The recovery parachute of an 11 kg drone is packed in its back and thrown out upward by a spring. Your part holds both. If the pack catches on anything, we lose the aircraft.

From the nose on the chord plane (x left, y aft, z up), the free space is x −195 to −16 and y 279.6 to 416. Cables run aft along its right side, as far in as x −173, and their grommet on the front bulkhead reaches x −166 and y 281.6. The belly's inside is at about z −60 under the middle, but rises to −45.7 at x −172, y 369. The front side can be bonded to a plywood bulkhead at y 279.6. The lid above has a stiffening rim that reaches 11 mm below the outside, four ribs inside it that reach as deep and run aft from y 262 at x −60, −88, −116 and −144, and two tongues at its rear edge that reach 7 mm.

The pack is about 1.5 L and 0.56 kg, and stands on a stiff plate of 151 x 99.5 mm, corners 17.5, that leaves with it. The spring under the plate is 37 mm outside, 32.6 inside, 46 mm long when packed, and presses with 54 N. The lid is not sealed, so rain gets in. Build rate: 60 a year.

Everything here serves a free way out. The walls are upright and smooth, 152 x 100.5 mm inside with 18 mm corners, which leaves the plate 0.5 mm all round. The top edge follows the body's back, 8 mm below the outside, and is cut lower where the lid's rim and ribs come down.

Such thin walls with a well and ribs suit PA12 printed in powder, 1.2 mm thick. The spring needs 46 mm packed, so it stands in a well 41 mm wide and 11.6 mm below the floor, which saves height for the pack. A low ring of 32.4 mm centres the lowest coil, which is potted round it.

A pack leaving a closed box would draw a vacuum behind it. Four windows of 32 x 38 mm in the floor, about 30% of its area, let air follow, and they drain rain too. Two 5 mm holes drain the well. They lie half under the potted coil, so they are plugged while its resin sets, and opened again after. As long as the pack is in, the spring presses down on the well with 54 N, so two ribs under the floor stiffen it in front of the well and behind it.

The part in FreeCAD (millimetres):

```python
"""Parachute box. Smooth and upright, and nowhere under a ledge, so that the pack can neither shift nor catch. The air follows the pack through the floor."""

import math
import FreeCAD as App
import Part
from FreeCAD import Vector

ROOT = 280
ROOT_NOSE, ROOT_CHORD = 73, 356
FLARE = 14
WING_TOP, WING_BOTTOM = 0.055, 0.057  # of the chord
SKIN = 1.0
BODY = [(0, -5, 807, 72, 65, 0), (40, -3.5, 799, 71, 64.5, 0), (80, 2, 773, 68, 63, 0), (120, 10, 730, 63, 60, 0), (160, 21, 668, 55.5, 54, 0),
        (190, 31, 604, 46, 46, 0.05), (215, 41, 535, 35.5, 36, 0.3), (235, 50, 488, 27.5, 28, 0.6), (255, 59.5, 457, 22.5, 23.3, 0.87),
        (ROOT, ROOT_NOSE, ROOT_NOSE + ROOT_CHORD + FLARE, ROOT_CHORD * WING_TOP, ROOT_CHORD * WING_BOTTOM, 1), (305, 86, 442, 19.5, 20, 1)]
STEPS = (0, 0.14, 0.28, 0.42, 0.56, 0.7, 0.8, 0.9, 1)
PROFILE = {("body", 1): (0, 0.26, 0.53, 0.8, 0.99, 0.91, 0.67, 0.35, 0), ("body", -1): (0, 0.34, 0.65, 0.89, 1, 0.95, 0.77, 0.43, 0),
           ("wing", 1): (0, 0.31, 0.61, 0.88, 1, 0.79, 0.52, 0.24, 0), ("wing", -1): (0, 0.33, 0.63, 0.88, 1, 0.89, 0.66, 0.35, 0)}
MIDDLE_HATCH = [(16, 196), (188, 196), (186, 394), (16, 384)]
RIM_DEPTH = 11
LEDGE = 10  # width of the ledge inside the hatch's opening
THIN = 1.2  # wall of the printed boxes
THICK_PLY = 4
SLOT_PLAY = 0.2
JOINER_Y = 262
SPAR_BOX = 27.2
SPAR_BULKHEAD = JOINER_Y + (SPAR_BOX + THICK_PLY) / 2
DRAIN_D = 5
BOX = (152, 100.5)
BOX_AT = (-95, SPAR_BULKHEAD + THICK_PLY / 2 + 0.1 + THIN + 100.5 / 2)
BOX_R = 18
BOX_FLOOR_Z = -44.2
BOX_TOP = 8
EJECTOR_SPRING = dict(wire=2.2, outer=37)
EJECTOR_SEAT_Z = -55.8
BOX_VENT, BOX_VENTS = (32, 38), (106, 44)  # four windows in the floor, and their pitch


def spaced(a, b, count):
    return [a + (b - a) * k / (count - 1) for k in range(count)]


def curve(xs, ys):
    """The natural cubic spline through a table, as a function."""
    n, h = len(xs), [b - a for a, b in zip(xs, xs[1:])]
    m, gain = [0.0] * n, [0.0] * n
    for i in range(1, n - 1):
        pivot = 2 * (h[i - 1] + h[i]) - h[i - 1] * gain[i - 1]
        gain[i] = h[i] / pivot
        m[i] = (6 * ((ys[i + 1] - ys[i]) / h[i] - (ys[i] - ys[i - 1]) / h[i - 1]) - h[i - 1] * m[i - 1]) / pivot
    for i in range(n - 2, 0, -1):
        m[i] -= gain[i] * m[i + 1]

    def at(x):
        i = min(max(sum(start <= x for start in xs) - 1, 0), n - 2)
        a, b = (xs[i + 1] - x) / h[i], (x - xs[i]) / h[i]
        return a * ys[i] + b * ys[i + 1] + ((a**3 - a) * m[i] + (b**3 - b) * m[i + 1]) * h[i] ** 2 / 6

    return at


def curves(rows):
    """One spline for each column of a table, over its first column."""
    first, *others = zip(*rows)
    return [curve(first, column) for column in others]


SHAPE = {key: curve(STEPS, heights) for key, heights in PROFILE.items()}
BODY_LINES = curves([(-row[0], *row[1:]) for row in BODY[:0:-1]] + BODY)


def body(x, u, side):
    """(y, z) on the body's outside at station x. u runs from nose to tail; side 1 is the top, -1 the belly, 0 the parting."""
    nose, tail, top, bottom, share = (line(x) for line in BODY_LINES)
    rise = side and (1 - share) * SHAPE["body", side](u) + share * SHAPE["wing", side](u)
    return nose + (tail - nose) * u * u, side * ((top if side > 0 else bottom) * rise + SKIN)


def under(form, x, u, side, depth):
    """(y, z) at a depth under the outside, measured square to it."""
    (y, z), (ya, za), (yb, zb), (yx, zx) = form(x, u, side), form(x, u - 1e-4, side), form(x, u + 1e-4, side), form(x + 0.01, u, side)
    run = math.hypot(yb - ya, zb - za)
    ny, nz = side * (zb - za) / run, -side * (yb - ya) / run
    depth *= math.hypot(1, ((yx - y) * ny + (zx - z) * nz) / 0.01)
    return y + ny * depth, z + nz * depth


def profile(form, x, side, depth, start, end, count):
    """The line of one surface at station x."""
    points = [Vector(x, *under(form, x, u, side, depth)) for u in spaced(start, end, count)]
    spline = Part.BSplineCurve()
    spline.interpolate(Points=points, Parameters=[float(k) for k in range(count)])
    return spline.toShape()


BACK = (body, 1, -205, 205, 0.17, 0.9)


def core(patch, depth):
    """All that lies deeper than depth under a patch."""
    form, side, x0, x1, start, end = patch
    sections = []
    for x in spaced(x0, x1, 5 + round((x1 - x0) / 22)):
        top = profile(form, x, side, depth, start, end, 13)
        a, b = top.valueAt(top.FirstParameter), top.valueAt(top.LastParameter)
        rest = Part.makePolygon([b, Vector(x, b.y, -side * 30), Vector(x, a.y, -side * 30), a])
        sections.append(Part.Wire([top] + rest.Edges))
    return Part.makeLoft(sections, True, False, False, 8)


def rounded(width, length, height, radius, at):
    """A block with rounded upright edges, standing centred on a point."""
    block = Part.makeBox(width, length, height, at - Vector(width / 2, length / 2, 0))
    return block.makeFillet(radius, [e for e in block.Edges if e.BoundBox.ZLength > height / 2])


def box_block(z, height, grow=0):
    return rounded(BOX[0] + 2 * grow, BOX[1] + 2 * grow, height, BOX_R + grow, Vector(*BOX_AT, z))


def spring_bore(spring):
    return spring["outer"] - 2 * spring["wire"]


EJECTOR_WELL = EJECTOR_SPRING["outer"] + 4


def spring_spigot(at):
    """Centres an end of the ejector spring; the lower coil is potted round it."""
    bore = spring_bore(EJECTOR_SPRING)
    outside = Part.makeCylinder((bore - SLOT_PLAY) / 2, 3, at)
    return outside.cut(Part.makeCylinder((bore - 3 * THIN) / 2, 5, at - Vector(0, 0, 1)))


# walls, up to the inside of the back
box = box_block(BOX_FLOOR_Z - THIN, 150, THIN)
box = box.cut(Part.makeBox(200, 200, 150, Vector(-195, 230, 0)).cut(core(BACK, BOX_TOP)))

# under the lid's rim
corners = [Vector(-x, y, 0) for x, y in MIDDLE_HATCH[::-1]]
hatch = Part.Face(Part.makePolygon(corners + corners[:1])).makeOffset2D(-(LEDGE + 3), 2)
box = box.cut(hatch.extrude(Vector(0, 0, 150)).cut(core(BACK, RIM_DEPTH + 1.5)))

# ejector well
seat = Vector(*BOX_AT, EJECTOR_SEAT_Z)
well = Part.makeCylinder(EJECTOR_WELL / 2 + THIN, BOX_FLOOR_Z - EJECTOR_SEAT_Z, seat - Vector(0, 0, THIN))
box = box.fuse(well).removeSplitter()

# ribs under the floor
ribs = [Part.makeBox(2 * THIN, BOX[1] + 2 * THIN, 10,
                     Vector(BOX_AT[0] + dx - THIN, BOX_AT[1] - BOX[1] / 2 - THIN, BOX_FLOOR_Z - 10))
        for dx in (-EJECTOR_WELL / 4, EJECTOR_WELL / 4)]
box = box.fuse(ribs).removeSplitter()

box = box.cut(box_block(BOX_FLOOR_Z, 150))
box = box.cut(Part.makeCylinder(EJECTOR_WELL / 2, 20, seat))
box = box.fuse(spring_spigot(seat)).removeSplitter()

# drains
for dx in (-spring_bore(EJECTOR_SPRING) / 2, spring_bore(EJECTOR_SPRING) / 2):
    box = box.cut(Part.makeCylinder(DRAIN_D / 2, 8, seat + Vector(dx, 0, -4)))

# windows in the floor
for dx in (-BOX_VENTS[0] / 2, BOX_VENTS[0] / 2):
    for dy in (-BOX_VENTS[1] / 2, BOX_VENTS[1] / 2):
        at = Vector(BOX_AT[0] + dx, BOX_AT[1] + dy, BOX_FLOOR_Z - THIN)
        box = box.cut(rounded(*BOX_VENT, THIN, BOX_R / 2, at))

result = box
Part.show(result)
```
